- Closes the top slot of a linear slider while the table travels along it. One per slider, 3,000 a year.
- Datum: the frame's far end and its top face. The frame is 778 long and its slot 32 wide.
- Magnet strips beside the slot, out to 19.5 from the centre, must hold the band down.
- At each end a clamp 8 long and 42 wide, centred 7.5 beyond the frame, has two M2.5 screws 30 apart. The band has to be drawn taut at one of them.
- The table lifts the band 8.5 over a flat 94 long, with 36 of run on either side, and carries this wave along at up to 1,500 mm/s.
- The table's blanking plate lies over the wave, its underside 12.5 above the frame's top; the band must not rub on it. At each end of the table a sprung lip presses the band back onto the magnets.
- Indoors, with chips and dust from above.

The magnets need a magnetic steel and the moving wave needs a spring, so the band is full-hard 301 stainless. Strip is bought slit to 40 mm with rounded edges, which covers the magnet strips by 0.5 mm each side. A die only pierces and crops the ends; a cut or heated long edge would start cracks.

Thickness is set by the wave. A rise of 8.5 in a run of 36 makes two arcs of (36² + 8.5²) / (4 x 8.5) = 40 mm radius. At 0.1 mm the stress is 190,000 x 0.1 / 80 = 240 MPa, and 440 at most under a lip, both well below what full-hard strip bears. At 0.3 mm the wave alone would bring three times 240, on every pass.

One end has round 2.9 mm holes. The other has slots with 2 mm of take-up, so the band can be pulled tight before its clamp closes. It leaves the die flat; the wave is elastic.

The part in CadQuery (millimetres):

```python
"""Dust band. A flat strip, drawn as the table flexes it; x = 0 is the frame's far end and z = 0 its top face."""

import math
import cadquery as cq

STROKE, OVERRUN = 600, 3
TRAVEL = STROKE + 2 * OVERRUN
THREADS = {2.5: (0.45, 2.05, 2.9), 3: (0.5, 2.5, 3.4), 4: (0.7, 3.3, 4.5), 5: (0.8, 4.2, 5.5), 8: (1.25, 6.8, 9)}
BODY_L = 778
TABLE_X = (BODY_L + TRAVEL) / 2  # the table's middle, at the end of its travel away from the far end
BAND_W, BAND_T = 40, 0.1  # full-hard 301, which is magnetic; slit strip with rounded edges, 240 MPa in the wave and 440 at most under a lip
BAND_TAKE_UP = 2  # slots under the far clamp: drawn taut with 5 N, the band stays 2.4 mm under the blanking plate
BAND_LIFT, CREST_HALF, RAMP_L = 8.5, 47, 36
RAMP_R = (RAMP_L**2 + BAND_LIFT**2) / (4 * BAND_LIFT)
RAMP_ANGLE = math.degrees(math.asin(RAMP_L / 2 / RAMP_R))
CLAMP_L = 8
CLAMP_X = 7.5
CLAMP_PITCH = 30
BAND_END = CLAMP_X + CLAMP_L / 2

foot = CREST_HALF + RAMP_L
sine, cosine = math.sin(math.radians(RAMP_ANGLE)), math.cos(math.radians(RAMP_ANGLE))

# out along the underside, back along the top
profile = cq.Workplane("XZ").moveTo(-BAND_END, 0)
for z, way, end in ((0, 1, BODY_L + BAND_END), (BAND_T, -1, -BAND_END)):
    out = z - BAND_T / 2
    turn_x = CREST_HALF + RAMP_L / 2 + out * sine
    turn_z = (BAND_LIFT + BAND_T) / 2 + out * cosine
    profile = (
        profile.lineTo(TABLE_X - way * foot, z)
        .tangentArcPoint((TABLE_X - way * turn_x, turn_z), relative=False)
        .tangentArcPoint((TABLE_X - way * CREST_HALF, BAND_LIFT + z), relative=False)
        .lineTo(TABLE_X + way * CREST_HALF, BAND_LIFT + z)
        .tangentArcPoint((TABLE_X + way * turn_x, turn_z), relative=False)
        .tangentArcPoint((TABLE_X + way * foot, z), relative=False)
        .lineTo(end, z)
        .lineTo(end, BAND_T - z)
    )
band = profile.close().extrude(BAND_W / 2, both=True)

slots = (
    cq.Workplane("XY")
    .pushPoints([(-CLAMP_X, s * CLAMP_PITCH / 2) for s in (-1, 1)])
    .slot2D(BAND_TAKE_UP + THREADS[2.5][2], THREADS[2.5][2])
    .extrude(BAND_T)
)
holes = (
    cq.Workplane("XY")
    .pushPoints([(BODY_L + CLAMP_X, s * CLAMP_PITCH / 2) for s in (-1, 1)])
    .circle(THREADS[2.5][2] / 2)
    .extrude(BAND_T)
)

result = band.cut(slots).cut(holes)
```
